A two-wheeled toy robot of about 230 g leans on a small rolling support 28.5 mm ahead of its axle, and a second one hangs 3 mm clear of the floor behind; 200,000 are needed a year. Measured from the support's own axis and mid-plane, the floor lies 6 mm below, a hood leaves a radius of 6.4 mm, and the ABS holder has a slot 3.8 mm wide with a trough on each side, 2.5 mm wide and ending 4.6 mm from the mid-plane. The troughs are open above, where the flat underside of the ABS chassis closes them 1.2 mm above the axis and takes the load. It carries about 0.25 N at rest and rolls at up to 0.73 m/s on dusty household floors, but skids sideways along its axis whenever the robot spins on the spot.

The floor fixes the diameter at 12 mm. At 0.73 m/s that means about 1,150 rpm in plain ABS troughs, so I mould it in acetal, which slides on ABS without grease and also skids easily.

The tread is 3 mm wide, with edges rounded to 1.2 mm so that it does not catch when it is dragged sideways. Two stubs of 2.2 mm are moulded on, which saves a separate pin, and have 0.3 mm of play across the troughs and 0.25 mm in height, between trough and chassis. They end 3.8 mm from the middle, which leaves 0.8 mm to the trough's end for the gate mark on one of them.

The hub is 3.4 mm wide and stands 0.2 mm proud of the tread on each side. Side thrust therefore rubs on the small hub, not on the rim. Between hub and tread the web thins to 2 mm, which saves plastic and cooling time. The mould parts in the middle of the tread.

The model, in build123d:

```python
"""Roller. A narrow wheel with a rounded tread, a thinner web and two stubs.
It is drawn lying flat: its axis is Z, and its mid-plane is at Z = 0."""

from build123d import *

ROLLER_D, ROLLER_W = 12, 3
ROLLER_WEB, STUB_D, STUB_END = (2, 4.2, 2), 2.2, 3.8  # the web: from, to and thickness


def both_y(half):
    """An outline from its half at +y."""
    return half + [(x, -y) for x, y in reversed(half) if y]


r, half, stub, (inner, outer, web) = ROLLER_D / 2, ROLLER_W / 2, STUB_D / 2, ROLLER_WEB
hub = [(0, STUB_END), (stub - 0.2, STUB_END), (stub, STUB_END - 0.2), (stub, half + 0.2), (inner, half + 0.2), (inner + 0.1, web / 2), (outer - 0.1, web / 2), (outer, half)]
with BuildPart() as part:
    with BuildSketch(Plane.XZ) as section:
        Polygon(*both_y([*hub, (r, half)]), align=None)
        fillet(section.vertices().group_by(Axis.X)[-1], half - 0.3)
    revolve(axis=Axis.Z)

result = part.part
```
